Our model submarine is steered by a 40 MHz radio, which still gets through some water. Design the aerial that stands up beside the tower.

It starts in a brass socket whose top is 149 mm above the bench the boat stands on. The socket's bore is 1.3 mm wide and 8 mm deep, and a lead joins its foot to the receiver. The boat goes into a carrying case 350 mm high inside with the aerial in place.

Pupils' hands will brush it aside; count on 1 N at the tip, after which it has to stand straight again. Fresh and chlorinated water, 120 a year.

Longer is better for the radio, as a quarter wave at 40 MHz is nearly 1.9 m. The case leaves 201 mm above the socket. I use 149 mm of that for the wire, so its tip stands 298 mm above the bench and the lid has room. The range still has to be tested.

The wire is 1.2 mm thick, which leaves 0.05 mm all round in the socket for solder, and 157 mm long with the 8 mm inside. At 1 N the tip moves about 57 mm, and the stress at the socket is 149/(π x 1.2³/32) = 880 MPa. Soft stainless wire would stay bent, so it is hard-drawn spring steel, straightened and cut.

Both ends have a 0.3 mm chamfer. That removes the burr, but a bare tip 1.2 mm thick can still hurt an eye, and a warning isn't enough with pupils bending over the boat. So a 10 mm acrylic ball with a hole 1.3 mm wide and 5 mm deep is glued on with epoxy, after the wire's end is roughened. The ball's top is 303 mm above the bench, 47 mm under the case's lid. A hand pushes the ball at its middle, where the wire ends, so the sums for 1 N hold with it on. Even a blunt aerial can hurt an eye. The instructions must say so, and that the boat isn't used if the ball is lost.

CAD program (CadQuery, mm):

```python
"""Aerial, with the ball glued on its tip. Its origin is the wire's lower end, and z runs up.

AERIAL_Z and SOCKET_Z are the heights of the wire's tip and the socket's top over the hull's axis, which lies 63 mm above the bench.
"""

import cadquery as cq

AERIAL_D, AERIAL_Z, AERIAL_EDGE = 1.2, 235, 0.3
SOCKET_Z, SOCKET_DEPTH = 86, 8
TIP_BALL_D = 10  # acrylic, to protect eyes; the wire ends at the ball's middle

length = AERIAL_Z - SOCKET_Z + SOCKET_DEPTH

# the ball; epoxy fills its 1.3 mm hole round the wire, so they are drawn as one
ball = cq.Workplane("XY", origin=(0, 0, length)).sphere(TIP_BALL_D / 2)

aerial = (
    cq.Workplane("XY")
    .circle(AERIAL_D / 2)
    .extrude(length)
    .faces("<Z")
    .edges()
    .chamfer(AERIAL_EDGE)
    .union(ball)
)

result = aerial
```
